Each arm of a toy drone shows a coloured light from below, so that the pilot can see which way it points. Datum: inner face of the arm's floor, z 0 upward; mm.
- The floor is 1.0 thick, with a round-ended window of 12.3×5.9.
- The lamp is a 3 mm LED pointing down, with a flange 3.8 across and 1.0 thick. It reaches 4.2 below that flange and goes in from inside.
- This part closes the window, spreads the light and holds the lamp on the window's centre.
- It goes in from inside too. A finger or a stone pushing from below must not drive it out of place easily.
- The LED's heat, about 0.03 W, can be ignored.
- 400,000 a year; green and red lamps use the same part.

It must be clear and take knocks from below, which points to moulded polycarbonate. The colour comes from the lamp, so one clear part does for front and rear.

The body is 12 x 5.6 mm, with 0.15 mm of play round it, and stands 1.6 mm out of the arm with rounded edges, so light also leaves sideways. A flange 0.8 mm wider all round lies on the inner face, where glue holds it.

A ring rises to z 3.2 with a 3.1 mm bore and a flared mouth. The lamp drops in until its flange rests on the ring, and its tip then ends about 0.4 mm short of the bottom. The bore is 0.1 mm wider than the lamp and does not grip it, so a drop of glue in the ring keeps it there.

Hollows on both sides of the ring keep the walls near 1 mm, since a solid block would cool slowly and sink.

The part in FreeCAD (millimetres):

```python
"""Lamp lens. ."""

import math
import FreeCAD as App
import Part
from FreeCAD import Vector

WALL = 1.0
DRAFT = 1.5
GLUE_GAP = 0.1
LENS_L, LENS_W, LENS_DEPTH, LENS_RING_H = 12, 5.6, 2.6, 3.2
LED_D = 3


def tan(degrees):
    return math.tan(math.radians(degrees))


def post(x, y, z0, z1, d, draft=DRAFT):
    """A round boss or core pin that tapers from z0 to z1, where it is d across."""
    high = abs(z1 - z0)
    base, axis = Vector(x, y, z0), Vector(0, 0, z1 - z0)
    if draft:
        return Part.makeCone(d / 2 + high * tan(draft), d / 2, high, base, axis)
    return Part.makeCylinder(d / 2, high, base, axis)


def slot(length, width):
    r = width / 2
    c = length / 2 - r
    edges = [
        Part.LineSegment(Vector(-c, -r, 0), Vector(c, -r, 0)).toShape(),
        Part.Arc(Vector(c, -r, 0), Vector(c + r, 0, 0), Vector(c, r, 0)).toShape(),
        Part.LineSegment(Vector(c, r, 0), Vector(-c, r, 0)).toShape(),
        Part.Arc(Vector(-c, r, 0), Vector(-c - r, 0, 0), Vector(-c, -r, 0)).toShape(),
    ]
    return Part.Face(Part.Wire(edges))


def pocket_outline(z, inset):
    """One round end of the hollow's slot, cut off flat beside the LED."""
    r = (LENS_W - 2.1 * WALL) / 2
    c = (LENS_L - 2 * WALL) / 2 - r
    flat = (LED_D + 2.3 * WALL) / 2 + inset
    r -= inset
    return Part.Wire([
        Part.LineSegment(Vector(flat, -r, z), Vector(c, -r, z)).toShape(),
        Part.Arc(Vector(c, -r, z), Vector(c + r, 0, z), Vector(c, r, z)).toShape(),
        Part.LineSegment(Vector(c, r, z), Vector(flat, r, z)).toShape(),
        Part.LineSegment(Vector(flat, r, z), Vector(flat, -r, z)).toShape(),
    ])


def lens_hollow():
    depth = LENS_DEPTH - 0.05
    pocket = Part.makeLoft([pocket_outline(WALL, 0), pocket_outline(WALL - depth, depth * tan(2))], True, True)
    return pocket.multiFuse([
        pocket.rotated(Vector(0, 0, 0), Vector(0, 0, 1), 180),
        post(0, 0, LENS_RING_H, WALL + 0.1 - LENS_DEPTH, LED_D + GLUE_GAP, 0),
        post(0, 0, LENS_RING_H, LENS_RING_H - 0.3, LED_D + GLUE_GAP, 25),
    ]).removeSplitter()


lens = slot(LENS_L, LENS_W).extrude(Vector(0, 0, -LENS_DEPTH))
lens = lens.makeFillet(1.4, [e for e in lens.Edges if abs(e.CenterOfMass.z + LENS_DEPTH) < 0.01])
flange = slot(LENS_L + 1.6, LENS_W + 1.6).extrude(Vector(0, 0, WALL + 0.05))
lens = lens.fuse(flange).removeSplitter()
lens = lens.fuse(post(0, 0, WALL, LENS_RING_H, LED_D + 2.2 * WALL)).removeSplitter()
lens = lens.cut(lens_hollow().translated(Vector(0, 0, 0.05))).removeSplitter()

result = lens
Part.show(result)
```
